A rover's electrics stand on a 4 mm aluminium tray, 1,018 mm wide, which rests on cross beams 1,040 mm apart. Left alone, it sags in the middle. This part carries it near there, 427 mm from the rear beam.

- It spans the 1,020 mm between two aluminium side beams of the welded frame, and its top is level with theirs.
- The tray is screwed down with two M5 screws, 312 mm either side of the middle. They go in from above; nobody can reach underneath.
- Tray and electrics weigh about 40 kg. About five eighths of that comes on this part, with 3 g in bumps: 740 N, spread along it.
- An axle and its bosses cross below. Stay within 65 mm of the tray's underside.
- Two a year.

Without support the tray would sag about 15 mm under its own load, so the bearer has to be stiff rather than strong. Box tube of 50 × 50 × 3 fits the 65 mm of height. Under 740 N it bends by about 0.7 mm, at 11 MPa.

It is 6061-T6 tube, sawn square to 1,020 mm and welded between the side beams, which needs no brackets. It is powder coated with the frame after welding.

A 3 mm wall is thin for an M5 thread, and a nut can't be held from below. Two 7 mm holes in the top wall, 312 mm from the middle, therefore take blind rivet nuts. The lower wall stays whole.

The model, in CadQuery:

```python
"""Tray bearer."""

import cadquery as cq

RIVET_NUT = {5: (7, 12), 6: (9, 15)}  # hole, length


def both(size):
    return -size, size


def box_tube(section, x0, x1):
    """A length of box tube (width, height, wall) along x."""
    width, height, wall = section
    return (
        cq.Workplane("YZ", origin=(x0, 0, 0))
        .rect(width, height)
        .rect(width - 2 * wall, height - 2 * wall)
        .extrude(x1 - x0)
    )


FRAME_Y = 560
POST = (50, 50, 3)
INNER_Y = FRAME_Y - 50
TRAY_SCREWS_Y = both(312)

result = (
    box_tube(POST, -INNER_Y, INNER_Y)
    .copyWorkplane(cq.Workplane("XY", origin=(0, 0, POST[1] / 2)))
    .pushPoints([(x, 0) for x in TRAY_SCREWS_Y])
    .hole(RIVET_NUT[5][0], POST[2])
)
```
